This trim closes the gap between a vehicle's drive wheel and its body, on both sides of the vehicle with the same piece. Heights are over the floor, x is from the wheel's axle at rest, and y is from the vehicle's middle.

- Tyre: 130 mm across, from y = 237 to 274, axle at 65 mm.
- Suspension: the axle rises 10.2 mm while moving 4 mm to one side, and drops 9.9 mm while moving 2.5 mm to the other. On the opposite side of the vehicle these directions are swapped, seen from outside. The tyre must never touch.
- Body: a round cut-out of 78 mm radius, centred 70 mm high.
- Chassis: top at 28 mm, M4 threads at x = ±84, y = 251. Side panels begin at y = 260, and have a round cut-out of 77.5 mm radius about the same centre as the body's.
- Load: its own weight and spray. It is in view.
- 240 a year.

One piece for both sides has to be symmetrical, though the wheel's path isn't. So I allow for the sideways shift in both directions.

The arch has a 73 mm inside radius about a point 70 mm high, 5 above the resting axle. At full rise the axle is 6.6 mm from that point, which leaves 73 − 65 − 6.6 = 1.4 mm. When the wheel drops, the arch's lower ends would be in the way. They are cut back to a 69 mm radius about 55.5 mm height, and 1.5 mm remain. The ends therefore taper thin, which is acceptable for trim.

The wall is 4 mm and the arch 32 mm wide, 1 mm inside the body's cut-out and 0.5 mm inside the side panels'. Lugs 6 mm thick and 16 long stand on the chassis and stop 1 mm short of the side panels.

It is printed in PETG with the axle's direction upright. Everything but the screw holes rises straight from the bed, so supports aren't needed. The outer edge is rounded, then the piece is painted.

CAD program (CadQuery, mm):

```python
"""Wheel arch. y is the height over the floor; z runs along the axle, outward from the arch's inner edge, which is 243 from the vehicle's middle. Its lugs stand on the chassis."""

import cadquery as cq

CLEAR = {2.5: 2.9, 3: 3.4, 4: 4.5, 5: 5.5, 6: 6.6, 8: 9, 10: 11}
PLATE_Z = 18
PLATE_T = 10
FLOOR = PLATE_Z + PLATE_T
SKIRT_T = 2
SKIRT_Y = 262
WHEEL_Y = 275
ARCH_R, ARCH_T, ARCH_Z, ARCH_W, ARCH_SCREW, ARCH_RELIEF = 73, 4, 70, 32, (84, 251), (69, 14.5)

lug = SKIRT_Y - SKIRT_T - 1 - (WHEEL_Y - ARCH_W)
axle = cq.Workplane("XY", origin=(0, ARCH_Z, 0))
below = cq.Workplane("XY", origin=(0, FLOOR - ARCH_R, 0)).box(
    2 * (ARCH_R + ARCH_T), ARCH_R, ARCH_W, centered=(True, False, False)
)
relief = (  # its ends taper, and clear the dropped wheel
    cq.Workplane("XY", origin=(0, ARCH_Z - ARCH_RELIEF[1], 0)).circle(ARCH_RELIEF[0]).extrude(ARCH_W)
)
screws = (
    cq.Workplane("XZ", origin=(0, FLOOR, 0))
    .pushPoints([(x * ARCH_SCREW[0], ARCH_SCREW[1] - WHEEL_Y + ARCH_W) for x in (-1, 1)])
    .circle(CLEAR[4] / 2)
    .extrude(-6)
)

result = (
    cq.Workplane("XY", origin=(0, FLOOR, 0))
    .box(2 * ARCH_SCREW[0] + 14, 6, lug, centered=(True, False, False))
    .union(axle.circle(ARCH_R + ARCH_T).extrude(ARCH_W))
    .cut(axle.circle(ARCH_R).extrude(ARCH_W))
    .faces(">Z")
    .edges()
    .fillet(1.5)
    .cut(below)
    .cut(relief)
    .cut(screws)
)
```
